Fixed half of the joint at which a drone's arm folds. Datum: centre of the joint plane; x back toward the frame, y across, z along the pins.

- Stub tube, 36 mm bore, starts at x 20. On two of the four joints an M4 screw enters it from below at x 42; on the other two a 4 mm screw end enters at x 44.5, 62° to one side or the other of straight down.
- Moving half: ears 25 mm thick and 9 mm in radius at y ±30, with a 1.5 mm washer and a 1 mm flange. Metal faces stay 0.4 mm behind the joint plane.
- Pins run in hardened bushes with seats 12 mm across and 7 mm long; the hinge pin's upper end is itself 12 mm across and needs no bush.
- A 30 mm rubber ring ends 4.4 mm behind the joint plane; a 22 mm bundle passes.
- The swing may end at 155°, flank on flank, shared equally.
- Aerial bases above and below: M3 at (13, ±22), 6 mm cable way at x 8.5.
- 200 N of lift acts 580 mm out. Outdoors, wet. 1,600 a year.

Lift puts 116 N m through two ears and a tube. 6061-T6 carries that, and 1,600 a year pays for an extruded profile with the plan shape. It is sawn to 43.5 mm, then spigot, reliefs and seats are milled.

The reliefs are 28 mm high: 25 for the ears, 2.5 for washer and flange, 0.5 of play. That leaves ears 7.75 mm thick, enough for the 7 mm bush seats.

The spigot is 35.8 mm across and 40 mm long, with 0.1 mm all round for adhesive. Its 28 mm bore passes the bundle and leaves a ledge under the rubber ring. At its root, 200 N × 600 mm / 2,819 mm³ gives 43 MPa.

The web's flanks flare by 12.5°, half of what 155° leaves of a straight angle, so they meet the other half's flanks squarely. Both 4.1 mm clocking holes are drilled in every fork, so one piece serves all four joints.

The model, in build123d:

```python
"""Hinge fork. Here x points outward along the arm, so the brief's x values are negative."""

import math
from build123d import *

FRONT_LEAN = 28  # the front pins lean, so that these arms rise over the rear ones
REAR_FOLD = 155
CLAMP_PITCH = (15, 47)
CLAMP_KEY_X = CLAMP_PITCH[0] / 2
FRONT_CLAMP = -52
HINGE_T, HINGE_H, HINGE_BORE = 20, 43.5, 28
EAR_V, EAR_R, EAR_BLEND = 30, 9, 4.5
FORK_GAP = 28
FACE_BACK = 0.4  # each joint face stands back from the pins, so that only the rubber liners meet
FOLD_LINER = (30, 22.6, 4.4, 2.5)  # diameter, bore, length, radius of its mouth
FORK_RELIEF = (15.5, 16.5, 3.2)  # round the tongue's ears: depth, half width left, corner radius
LEAD_IN = 0.5  # chamfer on bores and seats
SPIGOT_D, SPIGOT_L = 35.8, 40  # 0.1 of bond line
CROSS_BOLT = 42  # from the fold's face
EAR_BUSH = (12, 7, 15, 3)  # DIN 172: seat diameter and length, collar diameter and height
KEY_HOLE = 4.1  # takes the end of an M4 screw that clocks a tube
AERIAL_SCREWS = [(-13, 22), (-13, -22)]
COAX_X = -8.5
COAX_D = 6


def tan(degrees):
    return math.tan(math.radians(degrees))


def both_flanks(half):
    """A plan that is symmetric about y = 0."""
    return [*half, *[(x, -y) for x, y in reversed(half) if y]]


def corners(points):
    """The points of a closed outline at which it really turns."""
    ring = [Vector(p) for p in points]
    return [(p.X, p.Y) for o, p, q in zip([ring[-1], *ring], ring, [*ring[1:], ring[0]]) if abs((p - o).cross(q - p).Z) > 1e-6]


def outline(points, radius=0, on=Plane.XY):
    """A face with these corners, rounded."""
    face = Face(Wire.make_polygon([(*p, 0) for p in corners(points)]))
    return on * (face.fillet_2d(radius, face.vertices()) if radius else face)


def peg(at, d, z0, z1, draft=1):
    """A boss or core pin, d across at z0, that widens toward z1 (narrows, with a negative draft)."""
    length, base = abs(z1 - z0), Plane((*at, z0), z_dir=(0, 0, z1 - z0))
    return Solid.make_cone(d / 2, d / 2 + length * tan(draft), length, base) if draft else Solid.make_cylinder(d / 2, length, base)


def rod(start, end, d):
    start, end = Vector(start), Vector(end)
    return Solid.make_cylinder(d / 2, (end - start).length, Plane(start, z_dir=end - start))


def bore(start, end, d, ends=1):
    """A hole with a lead-in chamfer at its start, or at both ends."""
    start, end = Vector(start), Vector(end)
    cones = [Solid.make_cone(d / 2 + LEAD_IN, d / 2, LEAD_IN, Plane(a, z_dir=b - a)) for a, b in ((start, end), (end, start))[:ends]]
    return rod(start, end, d).fuse(*cones)


def turned(profile):
    """A solid of revolution about z from (radius, z) corners."""
    with BuildPart() as part:
        with BuildSketch(Plane.XZ):
            Polygon(*profile, align=None)
        revolve(axis=Axis.Z)
    return part.part


def hinge_plan(way):
    """Two ears on a web. The web's flared sides meet those of the other half at the end of the fold."""
    flare = tan((180 - REAR_FOLD) / 2)
    with BuildSketch() as plan:
        add(outline(both_flanks([(way * x, EAR_V + x * flare) for x in (FACE_BACK, HINGE_T)])))
        with GridLocations(0, 2 * EAR_V, 1, 2):
            Circle(EAR_R)
        fillet([v for v in plan.vertices() if abs(v.Y) != EAR_V and abs(math.hypot(v.X, abs(v.Y) - EAR_V) - EAR_R) < 0.01 and abs(abs(v.Y) - EAR_V) > 1], EAR_BLEND)
    return plan.sketch


def spigot(way):
    r, end = SPIGOT_D / 2, HINGE_T + SPIGOT_L
    return Rot(0, 90 * way, 0) * turned([(0, HINGE_T - 1), (r, HINGE_T - 1), (r, end - 0.8), (r - 0.8, end), (0, end)])


def hinge_holes(way):
    return [rod((-80, 0, 0), (80, 0, 0), HINGE_BORE), rod((0, 0, 0), (way * FOLD_LINER[2], 0, 0), FOLD_LINER[0]), peg((way * CROSS_BOLT, 0), 4, 0, -30, 0)]  # way for the leads; the liner's seat; M4


def key_hole(x, turn):
    """Outward from a tube's axis, turned about it from straight down."""
    return Rot(turn, 0, 0) * peg((x, 0), KEY_HOLE, -10, -30, 0)


FORK_KEYS = [(FRONT_CLAMP + CLAMP_KEY_X, s * (90 - FRONT_LEAN)) for s in (1, -1)]  # they set the lean of the front pins

depth, neck, corner = FORK_RELIEF
with BuildPart() as fork:
    extrude(hinge_plan(-1), amount=HINGE_H / 2, both=True)
    add(spigot(-1))
    for s in (1, -1):
        with BuildSketch(Plane.YZ.offset(-depth)), Locations((s * (neck + 20), 0)):
            RectangleRounded(40, FORK_GAP, corner)
        extrude(amount=depth + EAR_R, mode=Mode.SUBTRACT)
        add(bore((0, s * EAR_V, -HINGE_H / 2), (0, s * EAR_V, HINGE_H / 2), EAR_BUSH[0], ends=2), mode=Mode.SUBTRACT)
        add([peg(at, 3, s * HINGE_H / 2, s * FORK_GAP / 2, 0) for at in AERIAL_SCREWS], mode=Mode.SUBTRACT)  # M3
    add([*hinge_holes(-1), peg((COAX_X, 0), COAX_D, -30, 30, 0), *[key_hole(*key) for key in FORK_KEYS]], mode=Mode.SUBTRACT)

result = fork.part
```
